A hand-turned cap on a battery door swings this arm under a ledge to keep the door shut. Datum: the cap's axis, with the arm pointing down when shut.
- The cap's 11 mm stem has two flats 8 mm apart over its last 2.4 mm, then a shoulder. When shut, the flats lie left and right of the axis, parallel to the arm. An M4 screw with a 12 mm washer clamps the arm there.
- The ledge's edge lies 38 mm below the axis and a wall 43.6 mm below it.
- Stops stand 7 mm beside the arm's centre line, both shut and open.
- The door's back lies flat against the arm within 32 mm of the axis. Ribs above the axis leave a radius of 29.9 mm.
- Sponge pads push the door outward, so the ledge presses the arm's end inward with 31 N.
- It slides on plastic, in the wet. 300 a year.

With 31 N about 40 mm from the axis, the arm tries to tip off its stem. A tail reaching 22 mm to the other side bears on the door's back and holds it level; the 10 mm radius of the hub alone would more than double that bearing force.

Stainless 304 sheet, laser-cut, suits a flat piece that stays wet. At 2.5 mm it is just thicker than the flats are long, so the screw clamps the arm and not the stem. The weakest section is at the corners of the bore, 4 mm from the axis, 18.5 − 8.2 = 10.3 mm wide: 31 × 36/10.7 = 104 MPa, about half the yield of 205.

The arm is 14 mm wide to meet both stops. Its end, rounded at 42 mm, laps the ledge by 4 mm and clears the wall by 1.6. The edges are tumbled so that they do not scrape the ledge.

The model, in CadQuery:

```python
"""Latch cam."""

import cadquery as cq

STEM_D, STEM_FLATS, STEM_PLAY = 11, 8, 0.2
CAM_T = 2.5
CAM_W = 14
CAM_R = 42
CAM_TAIL = 22
CAM_HUB_D = 20

stem = (
    cq.Workplane("XY")
    .circle((STEM_D + STEM_PLAY) / 2)
    .extrude(CAM_T)
    .intersect(cq.Workplane("XY").rect(STEM_FLATS + STEM_PLAY, 2 * STEM_D).extrude(CAM_T))
)

cam = (
    cq.Workplane("XY")
    .center(0, CAM_TAIL - (CAM_TAIL + CAM_R + 1) / 2)
    .rect(CAM_W, CAM_TAIL + CAM_R + 1)
    .extrude(CAM_T)
    .intersect(cq.Workplane("XY").circle(CAM_R).extrude(CAM_T))
    .union(cq.Workplane("XY").circle(CAM_HUB_D / 2).extrude(CAM_T))
    .edges("|Z")
    .filter(lambda e: abs(abs(e.Center().x) - CAM_W / 2) < 0.01)
    .fillet(1.5)
    .cut(stem)
)

result = cam
```
